Where a foot plate juts out from the side of a robot track's beam, two ribs brace it, and this is the rib. The foot plate is 20 mm thick and reaches 100 mm out from the wall; its underside is 5 mm above the beam's bottom edge. The beam is a box tube with 10 mm walls and corners of 15 mm radius. Each pair of ribs helps to carry 11 kN, applied 50 mm out from the wall. Above the foot plate, 100 mm of wall is free. The rib is welded to both neighbours and stands indoors among welding dust. A year's tracks take 1,920.

Without a rib, the foot plate would hang on a weld only 20 mm high, and half of that would lie over the tube's rounded corner. The rib carries the moment up onto the flat of the wall.

It is a triangle of 12 mm S235, 100 mm along the foot and 55 mm up the wall. One rib's share is 5.5 kN x 50 mm = 275 N m. Over its own section at the wall, 12 x 55²/6, that is 45 MPa with no help from the foot plate.

Both tips are cut off to leave 8 mm lands, since a sharp point would burn away under the weld. The inner corner stays square and would ride on the foot plate's top weld, so the ribs are tacked in before that weld is run, and it stops at each rib. The outline is laser-cut, with no holes and no machining: the welds take up the small errors in fit, and at nearly 2,000 a year every further step would count.

CAD program (CadQuery, mm):

```python
"""Gusset, drawn lying flat: from the inner corner, X runs out along the foot plate and Y up the wall."""

import cadquery as cq

FOOT_W = 100
GUSSET_H, GUSSET_T, GUSSET_LAND = 55, 12, 8

GUSSET_OUTLINE = [(0, 0), (FOOT_W, 0), (FOOT_W, GUSSET_LAND), (GUSSET_LAND, GUSSET_H), (0, GUSSET_H)]

result = cq.Workplane("XY").polyline(GUSSET_OUTLINE).close().extrude(GUSSET_T)
```
